Each end of a pump's crankshaft leaves its oil-filled case through a cover, which also stops the ball bearing from moving outward. Heights count outward from the case's face, in mm.
- Case: square boss 72 wide with cut corners; bore Ø62.5, 7 deep, ending at the bearing's outer ring (Ø62); four M8 screws on a 55 square, 20 long with washers that take 3.2, needing about 12 of thread.
- Shaft: Ø24.95 where a 25 × 35 × 7 radial seal runs; the seal's open side faces the oil.
- An O-ring of 2 mm cord keeps oil in at the bore.
- A shaft guard with a Ø44 mouth may sit on the outer face.
- Splash oil inside, water spray outside.
- Two per pump, 16,000 a year.

The cover has to centre a seal, close a bore and back up a bearing. A thin die casting in aluminium A380 does this, with only seating face, spigot, groove and seal seat turned; the outside is powder coated.

The plate is 4.5 mm thick, which leaves 12.3 mm of each screw for the case where no guard sits under its head. The spigot is 62.45 mm across and 6.8 mm long, so the plate seats on the case before the spigot touches the bearing; the ring can move 0.2 mm. Its groove leaves 1.6 mm for the 2 mm cord, a 20% squeeze.

The shaft seal goes in from the inside against a 2 mm lip, so oil cannot push it out. Its hub is 42 mm across and fits inside the guard. A ring-shaped hollow between hub and spigot keeps the walls even.

The screw holes are cored at 8.8 mm. Only about 2 mm of metal is left between each hole and the cut corner, the cover's thinnest edge.

The model, in CadQuery:

```python
"""Bearing cover."""

from math import radians, tan
import cadquery as cq

DRAFT = 1.5
LEAN = tan(radians(DRAFT))
GLAND = 1.6
GROOVE = 2.65
BOSS_HALF = 36
BOSS_CORNER = 7.5
SEAL_WIDTH = 7
COVER_SQUARE = 55
COVER_SCREWS = [(a * COVER_SQUARE / 2, b * COVER_SQUARE / 2) for a, b in ((1, 1), (-1, -1), (1, -1), (-1, 1))]
COVER_THICK, COVER_HUB_D, COVER_HUB_TOP = 4.5, 42, 7
REGISTER = (62.5, 7)  # the cover's bore, which the bearing passes freely
SPIGOT_D, SPIGOT_LENGTH, SPIGOT_GROOVE_AT = REGISTER[0] - 0.05, 6.8, -4.6
SHAFT_SEAL_D, SHAFT_SEAL_AT = 35, -2  # radial shaft seal 25 x 35 x 7


def boss_outline():
    """The bearing boss and its cover: a square with cut corners."""
    near = BOSS_HALF - BOSS_CORNER
    half = [(near, -BOSS_HALF), (BOSS_HALF - 0.2, -near), (BOSS_HALF - 0.2 + near * LEAN, 0), (BOSS_HALF - 0.2, near), (near, BOSS_HALF)]
    points = [*half, *[(-u, v) for u, v in reversed(half)]]
    return cq.Sketch().polygon([*points, points[0]]).vertices("not(<X or >X)").fillet(2).reset()


def bearing_cover_profile():
    """(radius, height) of the cover's hub and spigot; height 0 is the face of the crankcase."""
    spigot, seal, hub = SPIGOT_D / 2, SHAFT_SEAL_D / 2, COVER_HUB_D / 2
    root, floor = REGISTER[0] / 2 - GLAND, SHAFT_SEAL_AT + SEAL_WIDTH
    return [(13.5, COVER_HUB_TOP), (hub - 0.3, COVER_HUB_TOP), (hub, COVER_THICK), (spigot, COVER_THICK), (spigot, SPIGOT_GROOVE_AT + GROOVE), (root, SPIGOT_GROOVE_AT + GROOVE),
            (root, SPIGOT_GROOVE_AT), (spigot, SPIGOT_GROOVE_AT), (spigot, 0.8 - SPIGOT_LENGTH), (spigot - 0.5, -SPIGOT_LENGTH), (27, -SPIGOT_LENGTH), (26.5, 0.5), (hub, 0.5),
            (hub - 0.2, SHAFT_SEAL_AT), (seal + 0.5, SHAFT_SEAL_AT), (seal, SHAFT_SEAL_AT + 0.8), (seal, floor), (13.5, floor)]


def cover_plate(outline, thick, screws, hole_d):
    """A die-cast plate with draft on its edge and in its cored screw holes."""
    plate = cq.Workplane("XY").placeSketch(outline).extrude(thick, taper=2)
    for u, v in screws:
        plate = plate.cut(cq.Workplane(obj=cq.Solid.makeCone(hole_d / 2, hole_d / 2 + 0.2, thick + 1, cq.Vector(u, v, -1))))
    return plate


hub = (
    cq.Workplane("XZ")
    .polyline(bearing_cover_profile())
    .close()
    .revolve(360, (0, 0), (0, 1))
    .faces(">Z")
    .edges(cq.selectors.RadiusNthSelector(-1))
    .fillet(1)
    # both corners at the bottom of the recess round the hub
    .edges(cq.selectors.BoxSelector((-1, -1, 0.4), (1, 1, 0.6)))
    .fillet(1)
)

result = (
    cover_plate(boss_outline(), COVER_THICK, COVER_SCREWS, 8.8)
    .cut(cq.Workplane("XY").cylinder(20, 29))
    .union(hub)
)
```
